An optical module is held in its cage by two spring flaps, one in each side. This part frees them when a technician pulls. 50,000 a year.

Datum: x from the cage mouth inward, z up from the module's lower face, y from the centre, mm.
- Side grooves: floor y ±8.7, z 1.05 to 7.45, module side ±9.175. From x 11.1 to 18.6 the floor drops to ±8.0. The flaps rest there against shoulders at x 18.6, and a slot z 3.0 to 5.5 runs on to x 21.1.
- Lift each flap to y 8.95 or more within 2 mm of travel.
- A lug in each groove, x 5.7 to 11.1, z 2.55 to 5.95, is the stop both ways.
- Two springs at y ±3.125, z -0.2, push inward from x -8.6; 6.1 long at rest, never under 4.
- Nose: underside z -1.05, side ledges at z 0.7 out to y ±7.9.
- A soft handle is moulded on ahead of x -10, pulling at z 9.3 with 30 N.
- It must spring over the module's sides when fitted.

Everything here can be bent from one strip, so the slider is a progressive-die stamping in half-hard 301 stainless, 0.3 thick.

A cross plate under the nose joins two arms. Each arm dips 0.8 to pass under its flap, then rises at 35° to a narrow ramp lying in the slot. After 1.6 of travel the ramp's outer face stands at y 9.15 by the shoulder, and the flap is clear.

The travel is set by a 7.0 window round the 5.4 lug. Beside the window 2.4 x 0.3 remains: 15 N gives 21 MPa. Fitting is harder on it. Spreading an arm 1.1 takes 2.0 N, and 2.0 x 9.0 / 0.036 mm³ is about 500 MPa, too much for soft strip.

Two fingers bent up from the plate bear on the springs; holes beside them let pins hold the springs back. The prongs rise to z 9.8, up to the line of pull, with four 1.8 holes each to key the handle. Feet ride on the nose's ledges.

CAD program (FreeCAD, mm):

```python
"""Latch slider."""

from math import atan2, copysign, cos, radians, sin, tan
import FreeCAD as App
import Part
from FreeCAD import Vector

WIDTH, HEIGHT, TIP_X = 18.35, 8.5, 52.4
STOP_X = TIP_X - 4.2
LATCH_X = STOP_X - 29.6  # shoulders for the cage's flaps
PORT_PITCH = 6.25
PORT_YS = (PORT_PITCH / 2, -PORT_PITCH / 2)  # transmit, receive
GAP = 0.1
NOSE_Z = -1.05
CHEEK_Z = 0.7
SHEET = 0.3
BEND_R = 0.3
PLAY = 0.15
PUNCH_R = 0.2
PLATE_Z, PLATE_X, PLATE_END, APRON_X, APRON_W = NOSE_Z - GAP - SHEET, -8, -0.1, -8.9, 14
ARM_Y, ARM_Z, ARM_H, ARM_END = 9.0, HEIGHT / 2, 6.1, LATCH_X - 0.2
JOG, JOG_ANGLE = 0.8, 35
JOG_RUN = JOG / tan(radians(JOG_ANGLE))
PRONG_JOG_X, ARM_JOG_X, RAMP_X = -8.5 - JOG_RUN, 13.6, LATCH_X + 0.2
RAMP_END, RAMP_H = 20.9, 2.2
WINDOW_X, WINDOW_L, WINDOW_H = 5.7, 7, 3.7
PRONG_X, PRONG_Z, PRONG_TOP = -16.4, 1.8, ARM_Z + ARM_H / 2
FLAG_END, FLAG_TOP = -10.9, 9.8  # each prong rises to the line of the tab's pull
FOOT_X, FOOT_END, FOOT_SIDE, FOOT_Z = -16, -13.5, 7.3, CHEEK_Z + PLAY  # rides on the nose under a slanted pull
KEY_HOLES, KEY_HOLE_D = [(x, z) for x in (-12.3, -15) for z in (4, 8.2)], 1.8  # the pull tab's hold
SIGHT_X, SIGHT_D = -4.7, 1.9
LANCE_X, LANCE_L, LANCE_W, FINGER_W, FINGER_X, FINGER_Z = -3, 2.2, 2.2, 1.4, -2.5, 0.1

X, Y, Z = Vector(1, 0, 0), Vector(0, 1, 0), Vector(0, 0, 1)


def bent_sheet(origin, x_axis, y_axis, points):
    """The edge-on outline of a sheet whose middle follows the points, with rounded bends."""
    headings = [atan2(q[1] - p[1], q[0] - p[0]) for p, q in zip(points, points[1:])]

    def beside(point, heading, distance):
        return (point[0] - distance * sin(heading), point[1] + distance * cos(heading))

    def face_line(offset):
        """Start, bends (each as three points of its arc) and end of one face of the sheet."""
        bends = []
        for (x, y), a, b in zip(points[1:-1], headings, headings[1:]):
            radius = copysign(mid_r, b - a)
            setback = mid_r * tan(abs(b - a) / 2)
            centre = beside((x - setback * cos(a), y - setback * sin(a)), a, radius)
            bends.append([beside(centre, h, offset - radius) for h in (a, (a + b) / 2, b)])
        return [[beside(points[0], headings[0], offset)], *bends, [beside(points[-1], headings[-1], offset)]]

    left = face_line(SHEET / 2)
    right = [stop[::-1] for stop in reversed(face_line(-SHEET / 2))]
    outline = [[origin + x_axis * x + y_axis * y for x, y in stop] for stop in left + right]
    edges = []
    for stop, following in zip(outline, outline[1:] + outline[:1]):
        if len(stop) == 3:
            edges.append(Part.Arc(*stop).toShape())
        edges.append(Part.LineSegment(stop[-1], following[0]).toShape())
    return Part.Face(Part.Wire(edges))


def round_corners(block):
    """The block with its edges along Y rounded as the punch leaves them."""
    edges = [e for e in block.Edges if abs(e.tangentAt(e.FirstParameter).y) > 0.99]
    return block.makeFillet(PUNCH_R, edges)


mid_r, plate_mid, flank_z = BEND_R + SHEET / 2, PLATE_Z + SHEET / 2, PLATE_Z + SHEET + BEND_R
arm_z, arm_top, port_y = ARM_Z - ARM_H / 2, ARM_Z + ARM_H / 2, PORT_YS[0]

# one side: prong with its foot, cheek, and the arm that dips under the cage's flap and rises to its ramp
flank = bent_sheet(
    Vector(0, 0, flank_z), X, Y,
    [(PRONG_X, ARM_Y - JOG), (PRONG_JOG_X, ARM_Y - JOG), (PRONG_JOG_X + JOG_RUN, ARM_Y),
     (ARM_JOG_X, ARM_Y), (ARM_JOG_X + JOG_RUN, ARM_Y - JOG), (RAMP_X, ARM_Y - JOG),
     (RAMP_X + JOG_RUN, ARM_Y), (RAMP_END, ARM_Y)],
).extrude(Z * (FLAG_TOP - flank_z))
side_points = [
    Vector(x, 0, z) for x, z in [
        (PRONG_X, PRONG_Z), (PLATE_X, PRONG_Z), (PLATE_X, flank_z - 1), (PLATE_END, flank_z - 1),
        (PLATE_END, arm_z), (ARM_END, arm_z), (ARM_END, ARM_Z - RAMP_H / 2), (RAMP_END, ARM_Z - RAMP_H / 2),
        (RAMP_END, ARM_Z + RAMP_H / 2), (ARM_END, ARM_Z + RAMP_H / 2), (ARM_END, arm_top),
        (FLAG_END, PRONG_TOP), (FLAG_END, FLAG_TOP), (PRONG_X, FLAG_TOP),
    ]
]
side = round_corners(Part.Face(Part.makePolygon(side_points + side_points[:1])).extrude(Y * WIDTH))
window = round_corners(Part.makeBox(WINDOW_L, WIDTH, WINDOW_H, Vector(WINDOW_X, 0, ARM_Z - WINDOW_H / 2)))
key_holes = [Part.makeCylinder(KEY_HOLE_D / 2, WIDTH, Vector(x, 0, z), Y) for x, z in KEY_HOLES]
flank = flank.common(side.cut([window] + key_holes))
foot = bent_sheet(
    Vector(FOOT_X, 0, 0), Y, Z,
    [(FOOT_SIDE, FOOT_Z + SHEET / 2), (ARM_Y - JOG, FOOT_Z + SHEET / 2), (ARM_Y - JOG, PRONG_Z)],
).extrude(X * (FOOT_END - FOOT_X))

# half of the cross plate, with its sight hole and the finger that bears on a spring
plate = bent_sheet(
    Vector(PLATE_X, 0, 0), Y, Z,
    [(0, plate_mid), (ARM_Y, plate_mid), (ARM_Y, 0)],
).extrude(X * (PLATE_END - PLATE_X))
apron = Part.makeBox(PLATE_X - APRON_X, APRON_W / 2, SHEET, Vector(APRON_X, 0, PLATE_Z))
lance = Part.makeBox(LANCE_L, LANCE_W, SHEET, Vector(LANCE_X, port_y - LANCE_W / 2, PLATE_Z))
sight = Part.makeCylinder(SIGHT_D / 2, SHEET, Vector(SIGHT_X, port_y, PLATE_Z))
finger = bent_sheet(
    Vector(0, port_y - FINGER_W / 2, 0), X, Z,
    [(LANCE_X, plate_mid), (FINGER_X + SHEET / 2, plate_mid), (FINGER_X + SHEET / 2, FINGER_Z)],
).extrude(Y * FINGER_W)

slider = flank.fuse([foot, plate, apron]).cut([lance, sight]).fuse(finger).removeSplitter()
result = slider.fuse(slider.mirror(Vector(0, 0, 0), Y)).removeSplitter()
Part.show(result)
```
